In a floor robot's reduction gears, this double gear passes torque from one stage to the next. The same part serves in both middle positions of five three-stage trains.

- It turns on a fixed 2.5 mm steel pin, between stops 8.8 mm apart.
- Driver: 12 teeth, module 0.7, 20°, profile shift +0.3, at 19.95 mm centres. It covers the first 4.1 mm above this part's lower face.
- Driven wheel: 45 teeth, shift −0.3, also at 19.95 mm, from 4.5 to 8.5 mm above that face.
- Each stage reduces 3.75 to 1.
- The worst position passes on 0.2 N m at a stall and about 0.09 N m in steady driving.
- A wall stands 16.7 mm from the pin's axis.
- It should run quietly with little grease.
- 600,000 a year.

Because the part follows itself in the train, its wheel must mesh with its own pinion. That fixes 45 teeth with −0.3 shift below and 12 teeth with +0.3 above. The positive shift keeps the small pinion from being undercut, and the opposite shifts leave the centre distance at 19.95 mm.

At a stall the pinion's teeth carry 0.2 N m / 4.2 mm = 48 N. Over a 4 mm face, with a form factor of about 0.3, that is 48 / (4 × 0.7 × 0.3) = 57 MPa. It is near acetal's limit, but only for a moment. Steady driving gives less than half of that. Acetal also slides well on the steel pin, so the 2.6 mm bore needs no bush. It slides less well on itself: where the two middle gears mesh, and in the two wheel drives also at the output gear, which is acetal too, a dry pair would squeak and wear, so those teeth need a smear of plastic-safe grease at assembly.

At 600,000 a year, injection moulding is the clear choice. The wheel's web is cored 1 mm from both faces to even out the thickness, and a pin gate on the face leaves the teeth clean. The overall height of 8.6 mm leaves 0.2 mm of end play.

The part in CadQuery (millimetres):

```python
"""Cluster gear."""

import math
import cadquery as cq

MODULE, SHIFT, BACKLASH, FACE = 0.7, 0.3, 0.14, 4
PINION_TEETH, WHEEL_TEETH = 12, 45
GEAR_PIN = 2.5


def gear(teeth, shift, start, end):
    """Involute teeth of 20 degrees, the first one on +x."""
    pitch, slope = MODULE * teeth / 2, math.radians(20)
    base, root, tip = pitch * math.cos(slope), pitch - MODULE * (1.25 - shift), pitch + MODULE * (1 + shift)

    def involute(r):
        return math.sqrt(max(r * r / base / base - 1, 0)) - math.acos(min(base / r, 1))

    def half(r):
        thickness = MODULE * (math.pi / 2 + 2 * shift * math.tan(slope)) - BACKLASH / 2
        return thickness / (2 * pitch) + involute(pitch) - involute(r)

    def at(r, side, k):
        angle = 2 * math.pi * k / teeth + side * half(r)
        return (r * math.cos(angle), r * math.sin(angle))

    middle = (base + tip) / 2
    profile = cq.Workplane("XY", origin=(0, 0, start)).moveTo(*at(root, -1, 0))
    for k in range(teeth):
        if k:
            profile = profile.lineTo(*at(root, -1, k))
        profile = (
            profile.lineTo(*at(base, -1, k))
            .threePointArc(at(middle, -1, k), at(tip, -1, k))
            .lineTo(*at(tip, 1, k))
            .threePointArc(at(middle, 1, k), at(base, 1, k))
            .lineTo(*at(root, 1, k))
        )
    return profile.close().extrude(end - start)


def gear_wheel(start, teeth=WHEEL_TEETH, hub=6):
    """A wheel whose web is cored out from both sides."""
    wheel = gear(teeth, -SHIFT, start, start + FACE)
    for z in (start, start + FACE - 1):
        web = cq.Workplane("XY", origin=(0, 0, z)).circle((MODULE * teeth - 6) / 2).circle(hub).extrude(1)
        wheel = wheel.cut(web)
    return wheel


bore = cq.Workplane("XY").circle((GEAR_PIN + 0.1) / 2).extrude(2 * FACE + 0.6)

result = (
    gear_wheel(0)
    .union(gear(PINION_TEETH, SHIFT, FACE, 2 * FACE + 0.6))
    .cut(bore)
)
```
